Soup gets spilt in the robot's load bays, and half a litre of it must stay there. Each bay is a plastic tub, 356 by 256 outside, with 3 mm walls and 28 mm corner radii. Its open end faces a sheet wall with an opening of 348 by 236, on the same centre. A rubber edging, 300 long, grips the opening's bottom edge in the lower bay and its top edge in the upper one; on the tub's side it is 1.5 mm thick and reaches 5 mm back from the edge. Seal the joint between the two.

Square pads on the tub's flange, 6.4 across, touch the wall and hold the faces 2 mm apart. From the centre they sit at ±176, ±123 and at ±185, ±80. The screws pass through them, so the seal may not lie under a pad. The tub is removed now and then for cleaning. Dry indoor air otherwise. 4,000 a year.

The pads fix the gap at 2 mm, so I take 3 mm closed-cell foam: it is squeezed by a third, and nobody can overtighten it. Self-adhesive sheet, die cut as one ring, has no joint for soup to find, and it stays on the wall when the tub comes out.

The ring is 360 by 256 outside and 348 by 246 inside. It covers the end of the tub's 3 mm wall and a little more on the inner side, and at the sides it ends level with the opening, so nothing hangs into the mouth. At top and bottom it stops 5 mm short of the opening, where the rubber edging ends, so one ring serves both bays.

The outer corners have a 28 mm radius. That passes the corner pads with 0.7 mm to spare; a square corner would lie under them.

The model, in CadQuery:

```python
"""Liner gasket."""

import cadquery as cq

LINER = (356, 256, 380)
LINER_R = 28
LINER_SEAL = 3


def rounded(w, h, r, t):
    """A rectangle with round corners."""
    return (
        cq.Workplane("XY")
        .box(w, h, t, centered=(True, True, False))
        .edges("|Z")
        .fillet(r)
    )


w, h, _ = LINER
result = rounded(w + 4, h, LINER_R, LINER_SEAL).cut(
    rounded(w - 8, h - 10, LINER_R - 5, LINER_SEAL)
)
```
